Twelve leads, packed within 41 mm, rise through a fixed steel tube in the base of a welding robot and twist by 165° each way as the turret swings; this liner must keep them from chafing on the steel. The tube has a 52 mm bore and reaches 166 mm down from its top end, with open room below; above it a 56 mm bore turns with the turret, and a rubber bush starts 5 mm over the tube's end. Tube and liner are pushed up together through a shaft seal, so nothing at the top may be wider than 56 mm; 300 a year.

The leads rub and twist against this piece all its life, so it is acetal, which is slippery and turns cleanly from tube stock.

The bore is 46 mm, 5 mm more than the bundle, and leaves a wall of 2.8 mm. Both mouths are rounded to 2.4 mm, because the leads bend over them. The lower one stands 8 mm below the tube, so no lead can reach the steel edge.

A collar, 55.4 mm across and 4 mm thick, rests on the tube's top end and carries the sleeve. It passes the seal, clears the turning 56 mm bore by 0.3 mm and stays 1 mm under the bush. Just below it, 20 mm of the outside is 0.09 mm over the bore and grips. The rest is 0.4 mm under it, so the sleeve slides in by hand until the last 20 mm.

The part in build123d (millimetres):

```python
"""J1 cable sleeve. z points up; z = 0 lies 6 mm above the tube's lower end, and the tube's top end is at z = 160."""

import math
from build123d import *

PLASTIC_TIGHT = 0.09


def outline(points, r=0):
    """A polygon with round corners; a third number gives a corner its own radius."""
    flat = [Vector(p[:2]) for p in points]
    turns = []
    for a, b, c, p in zip(flat[-1:] + flat, flat, flat[1:] + flat[:1], points):
        back, on, radius = (a - b).normalized(), (c - b).normalized(), p[2] if len(p) > 2 else r
        half = math.radians(back.get_angle(on)) / 2
        run = radius / math.tan(half)
        turns.append((b + back * run, b + (back + on).normalized() * radius * (1 / math.sin(half) - 1), b + on * run) if run > 1e-3 else (b,))
    edges = [Edge.make_three_point_arc(*turn) for turn in turns if len(turn) > 1]
    edges += [Edge.make_line(a[-1], b[0]) for a, b in zip(turns, turns[1:] + turns[:1]) if (a[-1] - b[0]).length > 1e-4]
    with BuildSketch() as sketch:
        add(Face(Wire(edges)))
    return sketch.face()


def spin(profile, mode=Mode.ADD):
    """Revolves a profile of (radius, z) about z."""
    revolve(Plane.XZ * outline(profile), Axis.Z, mode=mode)


def machine(features):
    """Cuts bores and holes from the part that is being built."""
    tools = [(h, revolve(Plane.XZ * outline(h.profile()), Axis.Z, mode=Mode.PRIVATE).solid()) for h in features]
    if tools:
        add([Location(Plane(p, z_dir=h.way)) * tool for h, tool in tools for p in h.at], mode=Mode.SUBTRACT)


BASE_CEILING = 207
TUBE_BORE = 52
TUBE_TOP = 367
TUBE_LENGTH = TUBE_TOP - BASE_CEILING
J1_LINING_BORE, J1_LINING_LOW, J1_LINING_COLLAR = 46, -14, (55.4, 4)


def lining_j1():
    hole, free, tight = J1_LINING_BORE / 2, TUBE_BORE / 2 - 0.2, (TUBE_BORE + PLASTIC_TIGHT) / 2
    collar, top = J1_LINING_COLLAR[0] / 2, TUBE_LENGTH + J1_LINING_COLLAR[1]
    return [(hole, J1_LINING_LOW, 2.4), (free, J1_LINING_LOW), (free, TUBE_LENGTH - 22), (tight, TUBE_LENGTH - 20), (tight, TUBE_LENGTH), (collar, TUBE_LENGTH), (collar, top), (hole, top, 2.4)]


profile = lining_j1()
features = ()
grooves = ()

with BuildPart() as part:
    spin(profile)
    for cut in grooves:
        spin(cut, Mode.SUBTRACT)
    machine(features)

result = part.part
```
